In a robot's wrist, a small servo motor tilts the head through a toothed belt. The motor needs a mount that lets the belt be fitted and tightened. Datum: the motor's axis in its working place, x pointing away from the driven pulley.
- Motor: 60 mm frame, pilot 50, four 5.5 mm holes in its flange on a 70 circle. Its screws come from the motor's side.
- The cast wrist has M5 threads at (7, ±43) and (−13, ±43), in the floor of an oval pocket. Its end has 58 mm radius round the datum, and its straight sides run from there toward the driven pulley at y = ±58. The motor hangs through an opening in that floor.
- The endless belt has to be slipped over flanged pulleys: the motor must come 8 mm nearer the driven pulley, and go 2 mm further away for tension.
- The belt pulls with about 200 N at peak, on top of its tension.
- 800 a year.

The belt asks for 10 mm of travel, so the mount is a flat plate that slides on the pocket's floor. I cut it from 5 mm S235. That thickness gives the motor's M5 screws six turns of thread in the plate itself, because nuts could not be reached beside the belt.

Four slots, 5.5 wide and 10 between end centres, lie at x = ±10 and y = ±43. In the working place each screw is 2 mm from one end and 8 from the other, which is the travel needed. Once tight, four M5 screws at 6 kN each, about as much as their heads may press on the slots' edges, hold 4 × 6 × 0.15 = 3.6 kN by friction, far above the belt's pull.

The plate is 66 × 102 mm with its four corners cut off at a slant, so it clears the pocket's round end as it slides. A 50.3 mm hole centres the motor on its pilot.

The whole outline, slots included, is laser cut; then it is tapped and zinc plated.

CAD program (build123d, mm):

```python
"""J5 motor plate."""

import math
from collections import namedtuple
from build123d import *

Bolts = namedtuple("Bolts", "face spots m grip length washer", defaults=[0])
Servo = namedtuple("Servo", "frame length flange pilot pilot_h circle m shaft shaft_l key end_m")


def facing(way, x=0, y=0, z=0):
    """The plane through a point that looks along +x, -y and so on; on upright planes its y is up."""
    across, normal = {"+x": ((0, 1, 0), (1, 0, 0)), "-x": ((0, -1, 0), (-1, 0, 0)), "+y": ((-1, 0, 0), (0, 1, 0)),
                      "-y": ((1, 0, 0), (0, -1, 0)), "+z": ((1, 0, 0), (0, 0, 1)), "-z": ((1, 0, 0), (0, 0, -1))}[way]
    return Plane((x, y, z), across, normal)


def polar(r, angle, x=0, y=0):
    return x + r * math.cos(math.radians(angle)), y + r * math.sin(math.radians(angle))


def ring(d, count, start=0):
    return tuple(polar(d / 2, start + 360 * k / count) for k in range(count))


def four(w, h, x=0, y=0):
    return tuple((x + a * w / 2, y + b * h / 2) for a, b in ((1, 1), (-1, 1), (-1, -1), (1, -1)))


SCREW = {3: (0.5, 3.4, 6, 5.5, 2.5), 4: (0.7, 4.5, 8, 7, 3), 5: (0.8, 5.5, 9.5, 8.5, 4), 6: (1, 6.6, 11, 10, 5),
         8: (1.25, 9, 14, 13, 6), 10: (1.5, 11, 17, 16, 8), 12: (1.75, 13.5, 20, 18, 10)}
SMALL = Servo(60, 118, 7, 50, 4, 70, 5, 14, 30, 5, 5)  # 400 W, J4 to J6
BELT_TEETH = 85
BELT_PITCH = 5
PULLEY_TEETH = 24
BELT_SPAN = (BELT_TEETH - PULLEY_TEETH) * BELT_PITCH / 2
J4_MODULE = 1
J4_WHEEL = 85
J4_PINION = 35
J4_MOTOR = facing("-x", 145, 0, J4_MODULE * (J4_WHEEL + J4_PINION) / 2)
J4_MOTOR_BOLTS = Bolts(J4_MOTOR, ring(SMALL.circle, 4, 45), SMALL.m, SMALL.flange, 16)
BELT_POCKET_Y = 81
J5_PLATE, J5_PLATE_T, J5_SLOT = facing("+y", -BELT_SPAN, BELT_POCKET_Y), 5, 10  # 8 inward to slip the belt on, 2 outward to tension it
J5_PLATE_BOLTS = Bolts(J5_PLATE, four(20, 86, -3), 5, J5_PLATE_T, 14)
J5_MOTOR_BOLTS = Bolts(facing("-y", -BELT_SPAN, BELT_POCKET_Y), J4_MOTOR_BOLTS.spots, SMALL.m, SMALL.flange, 12)


def outline(corners):
    """A face from corners (x, y) or (x, y, radius), anticlockwise."""
    points, edges, ends = [Vector(c[0], c[1]) for c in corners], [], []
    for k, (p, c) in enumerate(zip(points, corners)):
        a, b = (points[k - 1] - p).normalized(), (points[(k + 1) % len(points)] - p).normalized()
        r, half = c[2] if len(c) > 2 else 0, math.radians(a.get_angle(b)) / 2
        ends.append((p + a * (r / math.tan(half)), p + (a + b).normalized() * (r / math.sin(half) - r), p + b * (r / math.tan(half))) if r else (p,))
    for k, end in enumerate(ends):
        if len(end) > 1:
            edges.append(Edge.make_three_point_arc(*end))
        edges.append(Edge.make_line(end[-1], ends[(k + 1) % len(ends)][0]))
    return Face(Wire(edges))


def rounds(face, spots, profile):
    """Round bodies of one profile (radius, height) at spots of a face."""
    one = Solid.revolve(Plane.XZ.location * outline(profile), 360, Axis.Z)
    return [face.location * Pos(x, y) * one for x, y in spots]


def sunk(face, spots, profile):
    add(rounds(face, spots, profile), mode=Mode.SUBTRACT)


def drilled(face, spots, d, depth, above=0):
    sunk(face, spots, ((0, above), (0, -depth), (d / 2, -depth), (d / 2, above)))


CUT = Mode.SUBTRACT

with BuildPart() as plate:
    with BuildSketch():
        add(outline(((33, 32, 4), (22, 51, 4), (-22, 51, 4), (-33, 32, 4), (-33, -32, 4), (-22, -51, 4), (22, -51, 4), (33, -32, 4))))
        Circle(SMALL.pilot / 2 + 0.15, mode=CUT)
        with Locations((J5_SLOT / 2 - 2, 0)), Locations(*J5_PLATE_BOLTS.spots):  # slots for tensioning the belt
            SlotCenterToCenter(J5_SLOT, SCREW[5][1], mode=CUT)
    extrude(amount=J5_PLATE_T)
    drilled(Plane.XY.offset(J5_PLATE_T), J5_MOTOR_BOLTS.spots, SMALL.m, J5_PLATE_T)

result = plate.part
```
